This is a strut in a folding drum cradle. It props one arm from a hub that slides on the post below, and there are four in each stand, 8,000 a year.

Its two pivots are 6 mm bolts, 254 mm apart. The lower one is in a fork with a 6.4 mm slot, whose round floor is 14 mm from the pivot in the middle and 12 mm near the slot's sides. The link stands there at 62° to 82° above level. At the upper one it lies flat against a 1.6 mm washer, with the arm on the other side.

The drum pushes it end to end with up to 500 N. Bolts are tightened only until the joints turn freely. It must not bow, and it stays out in the rain.

A strut this slim fails by bowing, so I check that first. The fork's slot allows a 6 mm thickness with 0.2 mm of play a side. A 20 × 6 mm hollow bar has about 285 mm⁴ in its weak direction. Pinned at both ends, it buckles at π² × 69,000 × 285 / 254², about 3,000 N, six times the load.

The bar is extruded 6061-T6 with 1.5 mm walls. A 5 mm web along the middle stops the bolt heads and nuts from pressing the walls in.

Both ends are milled round and reach just under 10 mm past the pivots, so the lower one stays about 2 mm or more clear of the slot's floor at every angle.

The holes are 6.2 mm, for free turning on 6 mm bolts. Sawing, milling, drilling and anodising complete it.

CAD program (FreeCAD, mm):

```python
"""Link."""

import math

import FreeCAD as App
import Part
from FreeCAD import Vector

PIVOT_D = 6.2
EDGE = 0.5
FLUTE_R = 1.2
FINE_FLUTE = 0.3
BAR_W, BAR_T, BAR_R, BAR_FACE, BAR_WALL, BAR_WEB = 20, 6, 2.5, 13, 1.5, 5
LINK_L = 254

X, Y, Z = Vector(1, 0, 0), Vector(0, 1, 0), Vector(0, 0, 1)


def polar(length, angle):
    return Vector(0, length * math.cos(math.radians(angle)), length * math.sin(math.radians(angle)))


def slot(middle, along, across, length, width):
    reach = along * ((length - width) / 2)
    tip = along * (length / 2)
    side = across * (width / 2)
    a, b = middle + reach + side, middle + reach - side
    c, d = middle - reach - side, middle - reach + side
    curves = [
        Part.Arc(a, middle + tip, b),
        Part.LineSegment(b, c),
        Part.Arc(c, middle - tip, d),
        Part.LineSegment(d, a),
    ]
    return Part.Face(Part.Wire([curve.toShape() for curve in curves]))


def bar_section(length):
    start = -BAR_W / 2
    corner = Vector(0, BAR_T / 2 - BAR_R, BAR_W / 2 - BAR_R) + polar(BAR_R + FLUTE_R - FINE_FLUTE, 60)

    section = Part.makeBox(length, BAR_T, BAR_W, Vector(start, -BAR_T / 2, -BAR_W / 2))
    section = section.makeFillet(BAR_R, [e for e in section.Edges if e.BoundBox.XLength > BAR_W])
    bore = slot(Vector(start, 0, 0), Z, Y, BAR_W - 2 * BAR_WALL, BAR_T - 2 * BAR_WALL)
    section = section.cut(bore.extrude(X * length))
    # bears the bolts' heads and nuts
    web_t = BAR_T - BAR_WALL
    web = Part.makeBox(length, web_t, BAR_WEB, Vector(start, -web_t / 2, -BAR_WEB / 2))
    section = section.fuse(web).removeSplitter()
    web_edges = [
        e for e in section.Edges
        if e.BoundBox.XLength > BAR_W and abs(e.CenterOfMass.z) < BAR_WEB
    ]
    section = section.makeFillet(FLUTE_R, web_edges)

    flutes = []
    for y, z in ((corner.y, corner.z), (BAR_T / 2 + FLUTE_R - FINE_FLUTE, BAR_FACE / 2)):
        for side in (-y, y):
            flute = Part.makeCylinder(FLUTE_R, length, Vector(start, side, z), X)
            flutes += [flute, flute.mirror(Vector(0, 0, 0), Z)]
    return section.cut(flutes)


second_hole = LINK_L

outline = slot(
    Vector(LINK_L / 2, -BAR_T, 0), X, Z, LINK_L - 2 * EDGE + BAR_W + EDGE, BAR_W + EDGE
).extrude(Y * (2 * BAR_T))
pivots = [
    Part.makeCylinder(PIVOT_D / 2, 2 * BAR_T, Vector(x, -BAR_T, 0), Y)
    for x in (0, second_hole)
]

result = bar_section(LINK_L + BAR_W).common(outline).cut(pivots)
Part.show(result)
```
